- Chassis and opening cover of a 390 g classroom robot car. Pupils assemble it without glue; 5,000 a year, dry rooms.
- Datum: x forward from mid-length, y left from the centre line, z up from the underside, which rides 18 mm above the ground.
- Gear motors: outer faces at y ±62; shaft rings Ø9 at x −69, z 13.75; M3 screws at x −48.5, z 5 and 22.5. Stall torque 0.078 N m each.
- Below: castor, M3 at (55, ±19); line sensors, M3 at (74, ±17.5), trimmers at y ±25.3, plugs at y ±36.
- Nose: ultrasonic cans Ø16 at y ±13, z 21.5; their 45 × 20 board faces forward at x 89.
- Top: rocker, 28 (across) × 10.5, at (−75, 0); Ø10 button at (−75, −35); 5 N push.
- Left side: USB plug, 10.6 × 7, at x 36, z 9.4.
- Contents need 50 mm of height.
- It should look like a car.

Five of the six sides have openings and pupils do the folding, so I cut and crease one blank of 1.5 mm card on a steel-rule die.

The motors' faces set the width: 62 mm plus the card on each side, 127 mm in all. The end walls roll over into double panels, which trap 34 mm ears of the side walls. A 54 mm tab locks each one in the floor, so no glue is needed.

The lid's tuck flap and rear dust flap are 50 mm deep and end 0.5 mm above the floor, where they carry a push on the switches. Slots 15 × 5 mm let a spanner reach the lower motor nuts.

The ultrasonic board rests on the nose's inner panel. A 12 mm post of card at each side of its window takes a cable tie.

From x 25 to the nose, the side creases are cut through. This frees two wheel arcs, which hang 13 mm below the floor. Mirrors fold out of the side walls.

The part in FreeCAD (millimetres):

```python
"""Box."""

import math
import FreeCAD as App
import Part
from FreeCAD import Vector

SIDES = (-1, 1)  # right, left
BOX_L, BOX_W, BOX_H = 190, 127, 55
CARD = 1.5
CREASE = 1.5  # inside radius of every fold
FOLD = CREASE + CARD
PLAY = 0.25  # between panels that lie on each other
SLIT = 0.5  # between panels that meet edge on
FLOOR_X, FLOOR_Y = BOX_L / 2 - FOLD, BOX_W / 2 - FOLD  # where the floor's creases begin
CREST = BOX_H - FOLD  # where the top creases begin
WALL_H = CREST - SLIT
WALL_X = BOX_L / 2 - CARD - PLAY - FOLD  # where the ears' creases begin
EAR_L, EAR_R = 34, 5  # ears, trapped in the rolled ends
INNER_X = BOX_L / 2 - 2 * FOLD  # inside face of the rolled ends
INNER_Y = BOX_W / 2 - CARD - SLIT
INNER_CORNER = 3
LOCK_W, LOCK_OUT, LOCK_R = 54, 5, 2  # tab that locks each rolled end in the floor
LOCK_SLOT = (3, LOCK_W + 1)
LOCK_SLOT_X = INNER_X + CARD + PLAY - LOCK_SLOT[0] / 2
LID_X = INNER_X - SLIT
TUCK_Y = FLOOR_Y - CARD - SLIT  # where the tuck flap's crease begins
FLAP_L = CREST - CARD - SLIT  # the tuck flap and the rear dust flap come down on the floor as the lid is pressed shut
TUCK_BACK, TUCK_FRONT = -13, 42  # the tuck flap's foot runs from the motor's end to the dummy wheel
TUCK_SIDE, TUCK_R = 20, 10  # depth of its ends; the rear one stays above the motor
DUST_X = LID_X + PLAY - FOLD  # where the dust flaps' creases begin
DUST_W, DUST_TAPER = 2 * (TUCK_Y - SLIT), 10  # the taper swings clear of the right wall
DUST_L = {-1: FLAP_L, 1: 18}  # the rear one bears a push on the switches, the front one ends above the sonar
NOTCH_D = 20  # thumb notch in the right wall
MIRROR_X, MIRROR_Z = 10.5, 22  # root of the fold-out door mirrors
MIRROR_L, MIRROR_H, MIRROR_R, MIRROR_ANGLE = 19.5, 11, 4, 45
ARCH_X, ARCH_R, ARCH_DROP = 56, 36.5, 13  # lower arc of the dummy front wheel, cut out of the floor
ARCH_START = 25  # the side creases are cut through from here to the nose
CREASE_FLAT = math.pi / 2 * (CREASE + CARD / 2)  # a square fold, laid flat
ARCH_FLOOR_Y = FLOOR_Y + CREASE_FLAT - FOLD - ARCH_DROP + ARCH_R  # the arc's centre in the floor
AXLE_HOLE = 9.4  # pilots the ring round the motor's shaft
SCREW_HOLE = 3.4
PLUG_SLOT = (8, 3)  # a line sensor's three plugs fill it, and keep the sensor from turning
SPANNER_SLOT = (15, 5)  # under each motor's lower nut
TRIMMER_WINDOW = (12, 6)  # over a line sensor's trimmer and lamp
USB_WINDOW, USB_WINDOW_R = (13, 9), 2  # in the left wall, for the grip of a USB micro-B plug, 10.6 x 7
GEARBOX_W = 22.5
GEARBOX_T = 18.8
GEARBOX_HOLES = 17.5
GEARBOX_HOLE_X = 20.5
MOTOR_GAP = 1  # under the gearbox, for its strap
AXLE_X = -69
AXLE_UP = CARD + MOTOR_GAP + GEARBOX_W / 2  # above the box's underside
MOTOR_Y = BOX_W / 2 - CARD  # the gearbox's outer face is bolted to the side wall
MOTOR_BOLT_X, MOTOR_BOLT_ZS = AXLE_X + GEARBOX_HOLE_X, [AXLE_UP + side * GEARBOX_HOLES / 2 for side in SIDES]  # black heads behind the wheel
EYE_PITCH = 26
EYE_Z = 21.5
EYE_HOLE = 15.9
SONAR = (45, 20, 1.2)  # its board, which seats on the nose's inner panel
TIE_T = 1
SONAR_WINDOW = (SONAR[0] + 2 * (TIE_T + PLAY), 16.4)  # in the inner panel, for the cans and the tie
SONAR_RELIEF = (14, 21)  # for the crystal and the header's solder joints
TIE_POST, TIE_SLOT = 12, (3, 4)  # the tie loops round the card between the window and a slot at each side
TIE_SLOT_Y = SONAR_WINDOW[0] / 2 + TIE_POST + TIE_SLOT[0] / 2
SWITCH_X, BUTTON_Y = -75, -35
ROCKER_CUT = (28, 10.5)
BUTTON_THREAD = 10
BUTTON_HOLE = BUTTON_THREAD + 0.2
CASTOR_X = 55
CASTOR_HOLES = 38
NUT_H = 2.4
PAD = 5
PCB = 1.6
PITCH = 2.54
UNO_AT = (-2, 60)
USB_Y, USB_Z = 38, 1.3  # the socket's middle, along the board's edge and above its face
USB_AT = (UNO_AT[0] + USB_Y, CARD + PAD + PCB + USB_Z)  # on the wall
SENSOR_X = 74
SENSOR_GAUGE = 20
SENSOR_EYE_X, SENSOR_HOLE_X, SENSOR_TRIMMER_X, SENSOR_HEADER_X = -11.5, -4, 3.8, 14.5
SENSOR_Y = SENSOR_GAUGE / 2 - SENSOR_EYE_X


def row(count, pitch=PITCH):
    """Places of a row about its middle."""
    return [(k - (count - 1) / 2) * pitch for k in range(count)]


def plane_xy(z):
    """A level plane, its normal toward +z."""
    return App.Placement(Vector(0, 0, z), App.Rotation())


def plane_xz(y):
    """An upright plane along the box, its normal toward -y."""
    return App.Placement(Vector(0, y, 0), App.Rotation(Vector(1, 0, 0), 90))


def plane_yz(x):
    """An upright plane across the box, its normal toward +x."""
    return App.Placement(Vector(x, 0, 0), App.Rotation(Vector(1, 1, 1), 120))


def extrude(face, plane, amount):
    """A face drawn in XY, put on a plane and extruded along its normal."""
    solid = face.extrude(Vector(0, 0, amount))
    solid.Placement = plane
    return solid


def outline(corners):
    """A face through corners (x, y, radius)."""
    arcs = []
    for k, (x, y, radius) in enumerate(corners):
        corner = Vector(x, y, 0)
        before, after = corners[k - 1], corners[(k + 1) % len(corners)]
        back = (Vector(before[0], before[1], 0) - corner).normalize()
        ahead = (Vector(after[0], after[1], 0) - corner).normalize()
        half = back.getAngle(ahead) / 2
        reach = radius / math.tan(half)
        middle = corner + (back + ahead).normalize() * (radius / math.sin(half) - radius)
        arcs.append((corner + back * reach, middle, corner + ahead * reach))
    edges = []
    for k, (start, middle, end) in enumerate(arcs):
        edges.append(Part.LineSegment(arcs[k - 1][2], start).toShape())
        if corners[k][2] > 0:
            edges.append(Part.Arc(start, middle, end).toShape())
    return Part.Face(Part.Wire(edges))


def rectangle(length, width, x, y, radius=0):
    """A rectangle about (x, y)."""
    l, w = length / 2, width / 2
    return outline([(x - l, y - w, radius), (x + l, y - w, radius), (x + l, y + w, radius), (x - l, y + w, radius)])


def disc(diameter, x, y):
    """A disc about (x, y)."""
    return Part.Face(Part.Wire([Part.makeCircle(diameter / 2, Vector(x, y, 0))]))


def crease(centre, start, sweep=90):
    """The section through one fold of the card."""

    def at(radius, part):
        angle = math.radians(start + part * sweep)
        return Vector(centre[0] + radius * math.cos(angle), centre[1] + radius * math.sin(angle), 0)

    inside = Part.Arc(at(CREASE, 0), at(CREASE, 0.5), at(CREASE, 1))
    outside = Part.Arc(at(FOLD, 1), at(FOLD, 0.5), at(FOLD, 0))
    return Part.Face(Part.Wire([
        inside.toShape(),
        Part.LineSegment(at(CREASE, 1), at(FOLD, 1)).toShape(),
        outside.toShape(),
        Part.LineSegment(at(FOLD, 0), at(CREASE, 0)).toShape(),
    ]))


def floor_openings():
    """Slots (x, y, length, width) and screw holes (x, y) in the floor."""
    slots = [(side * LOCK_SLOT_X, 0, *LOCK_SLOT) for side in SIDES]
    slots += [(SENSOR_X, side * (SENSOR_Y + SENSOR_TRIMMER_X), *TRIMMER_WINDOW) for side in SIDES]
    slots += [(SENSOR_X, side * (SENSOR_Y + SENSOR_HEADER_X), *PLUG_SLOT) for side in SIDES]
    slots += [(MOTOR_BOLT_X, side * (MOTOR_Y - GEARBOX_T - NUT_H / 2), *SPANNER_SLOT) for side in SIDES]
    holes = [(CASTOR_X, side * CASTOR_HOLES / 2) for side in SIDES]
    holes += [(SENSOR_X, side * (SENSOR_Y + SENSOR_HOLE_X)) for side in SIDES]
    return slots, holes


def tuck_corners():
    """The tuck flap's rounded corners (x, depth below its crease), from front to rear."""
    return [(LID_X, TUCK_SIDE), (TUCK_FRONT, FLAP_L), (TUCK_BACK, FLAP_L), (TUCK_BACK, TUCK_SIDE), (-LID_X, TUCK_SIDE)]


def mirror_outline(length, x, y):
    """A door mirror about (x, y), its round end toward -x."""
    l, h = length / 2, MIRROR_H / 2
    return outline([(x - l, y - h, MIRROR_R), (x + l, y - h, 0), (x + l, y + h, 0), (x - l, y + h, MIRROR_R)])


slots, holes = floor_openings()

# right wall, with the arc of its dummy wheel
arch_reach = math.sqrt(ARCH_R**2 - (ARCH_R - ARCH_DROP) ** 2)
arch_rear, arch_front = Vector(ARCH_X - arch_reach, 0, 0), Vector(ARCH_X + arch_reach, 0, 0)
arch = Part.Arc(arch_rear, Vector(ARCH_X, -ARCH_DROP, 0), arch_front)
rim = Part.makePolygon([
    arch_front,
    Vector(WALL_X, 0, 0),
    Vector(WALL_X, WALL_H, 0),
    Vector(-WALL_X, WALL_H, 0),
    Vector(-WALL_X, FOLD, 0),
    Vector(ARCH_START + SLIT, FOLD, 0),
    Vector(ARCH_START + SLIT, 0, 0),
    arch_rear,
])
wall = Part.Face(Part.Wire(rim.Edges + [arch.toShape()]))
wall = wall.cut(
    [disc(AXLE_HOLE, AXLE_X, AXLE_UP)]
    + [disc(SCREW_HOLE, MOTOR_BOLT_X, z) for z in MOTOR_BOLT_ZS]
    + [mirror_outline(MIRROR_L, MIRROR_X - MIRROR_L / 2, MIRROR_Z)]
)
right = extrude(wall, plane_xz(-BOX_W / 2), -CARD)
parts = [extrude(crease((-FLOOR_Y, FOLD), 180), plane_yz(-WALL_X), WALL_X + ARCH_START)]

# door mirror
hinge = Vector(MIRROR_X, -BOX_W / 2 - CREASE, MIRROR_Z)
parts.append(extrude(crease((hinge.x, hinge.y), 90, MIRROR_ANGLE), plane_xy(MIRROR_Z - MIRROR_H / 2), MIRROR_H))
out = Vector(-math.sin(math.radians(MIRROR_ANGLE)), math.cos(math.radians(MIRROR_ANGLE)), 0)
straight = MIRROR_L - CREASE_FLAT * MIRROR_ANGLE / 90
turn = App.Rotation(Vector(0, 0, 1), MIRROR_ANGLE) * App.Rotation(Vector(1, 0, 0), 90)
parts.append(extrude(mirror_outline(straight, -straight / 2, 0), App.Placement(hinge + out * FOLD, turn), CARD))

# ears
for end, start in ((1, 270), (-1, 180)):
    parts.append(extrude(crease((end * WALL_X, -FLOOR_Y), start), plane_xy(FOLD), WALL_H - FOLD))
    ear = outline([
        (-FLOOR_Y, FOLD, 0),
        (-FLOOR_Y + EAR_L, FOLD, EAR_R),
        (-FLOOR_Y + EAR_L, WALL_H, EAR_R),
        (-FLOOR_Y, WALL_H, 0),
    ])
    parts.append(extrude(ear, plane_yz(end * (WALL_X + CREASE)), end * CARD))
right = right.multiFuse(parts)
left = right.mirror(Vector(0, 0, 0), Vector(0, 1, 0))
right = right.cut(extrude(disc(NOTCH_D, 0, WALL_H), plane_xz(-BOX_W / 2), -CARD))
left = left.cut(extrude(rectangle(*USB_WINDOW, *USB_AT, USB_WINDOW_R), plane_xz(BOX_W / 2), CARD))

# floor
floor = rectangle(2 * FLOOR_X, 2 * FLOOR_Y, 0, 0).cut(
    [disc(2 * (ARCH_R + SLIT), ARCH_X, side * ARCH_FLOOR_Y) for side in SIDES]
    + [rectangle(length, width, x, y, SLIT) for x, y, length, width in slots]
    + [disc(SCREW_HOLE, x, y) for x, y in holes]
)
parts = [left, extrude(floor, plane_xy(0), CARD)]

# rolled ends: outer panel, roll, and inner panel with its lock tab
inner_foot = CARD + PLAY
inner = outline([
    (-INNER_Y, CREST, 0),
    (-INNER_Y, inner_foot + INNER_CORNER, 0),
    (-INNER_Y + INNER_CORNER, inner_foot, 0),
    (-LOCK_W / 2, inner_foot, 0),
    (-LOCK_W / 2, -LOCK_OUT, LOCK_R),
    (LOCK_W / 2, -LOCK_OUT, LOCK_R),
    (LOCK_W / 2, inner_foot, 0),
    (INNER_Y - INNER_CORNER, inner_foot, 0),
    (INNER_Y, inner_foot + INNER_CORNER, 0),
    (INNER_Y, CREST, 0),
])
for end in SIDES:
    parts.append(extrude(crease((end * FLOOR_X, FOLD), 270, end * 90), plane_xz(BOX_W / 2), BOX_W))
    corner = Vector(end * (BOX_L - CARD) / 2 - CARD / 2, -BOX_W / 2, FOLD)
    parts.append(Part.makeBox(CARD, BOX_W, CREST - FOLD, corner))
    parts.append(extrude(crease((end * FLOOR_X, CREST), 0, 180), plane_xz(BOX_W / 2), BOX_W))
    parts.append(extrude(inner, plane_yz(end * INNER_X), end * CARD))
box = right.multiFuse(parts).removeSplitter()

# seat of the sonar
cuts = [extrude(disc(EYE_HOLE, y, EYE_Z), plane_yz(BOX_L / 2), -CARD) for y in row(2, EYE_PITCH)]
w, h = SONAR_WINDOW[0] / 2, SONAR_WINDOW[1] / 2
rw, rh = SONAR_RELIEF[0] / 2, SONAR_RELIEF[1] / 2
seat = [
    (-w, -h), (-rw, -h), (-rw, -rh), (rw, -rh), (rw, -h), (w, -h),
    (w, h), (rw, h), (rw, rh), (-rw, rh), (-rw, h), (-w, h),
]
cuts.append(extrude(outline([(y, EYE_Z + z, SLIT) for y, z in seat]), plane_yz(INNER_X), CARD))
for side in SIDES:
    cuts.append(extrude(rectangle(*TIE_SLOT, side * TIE_SLOT_Y, EYE_Z, SLIT), plane_yz(INNER_X), CARD))
box = box.cut(cuts)

# lid, on a crease along the left wall
parts = [Part.makeBox(2 * LID_X, CARD, SLIT, Vector(-LID_X, BOX_W / 2 - CARD, WALL_H))]
parts.append(extrude(crease((FLOOR_Y, CREST), 0), plane_yz(-LID_X), 2 * LID_X))
lid = rectangle(2 * LID_X, TUCK_Y + FLOOR_Y, 0, (FLOOR_Y - TUCK_Y) / 2).cut(
    [rectangle(2 * FOLD, DUST_W + 2 * SLIT, end * (DUST_X + FOLD), 0) for end in SIDES]
    + [rectangle(ROCKER_CUT[1], ROCKER_CUT[0], SWITCH_X, 0), disc(BUTTON_HOLE, SWITCH_X, BUTTON_Y)]
)
parts.append(extrude(lid, plane_xy(BOX_H), -CARD))

# tuck flap; it and the dust flaps spring against the walls and keep the lid shut, but are drawn square
parts.append(extrude(crease((-TUCK_Y, CREST), 90), plane_yz(-LID_X), 2 * LID_X))
tuck = outline(
    [(-LID_X, CREST, 0)]
    + [(x, CREST - depth, TUCK_R) for x, depth in reversed(tuck_corners())]
    + [(LID_X, CREST, 0)]
)
parts.append(extrude(tuck, plane_xz(-TUCK_Y - CREASE), CARD))

# dust flaps
tip = DUST_W / 2 - DUST_TAPER
for end in SIDES:
    parts.append(extrude(crease((end * DUST_X, CREST), 90, -end * 90), plane_xz(DUST_W / 2), DUST_W))
    flap = outline([
        (-DUST_W / 2, CREST, 0),
        (-tip, CREST - DUST_L[end], 0),
        (tip, CREST - DUST_L[end], 0),
        (DUST_W / 2, CREST, 0),
    ])
    parts.append(extrude(flap, plane_yz(end * (DUST_X + CREASE)), end * CARD))

result = box.multiFuse(parts).removeSplitter()
Part.show(result)
```
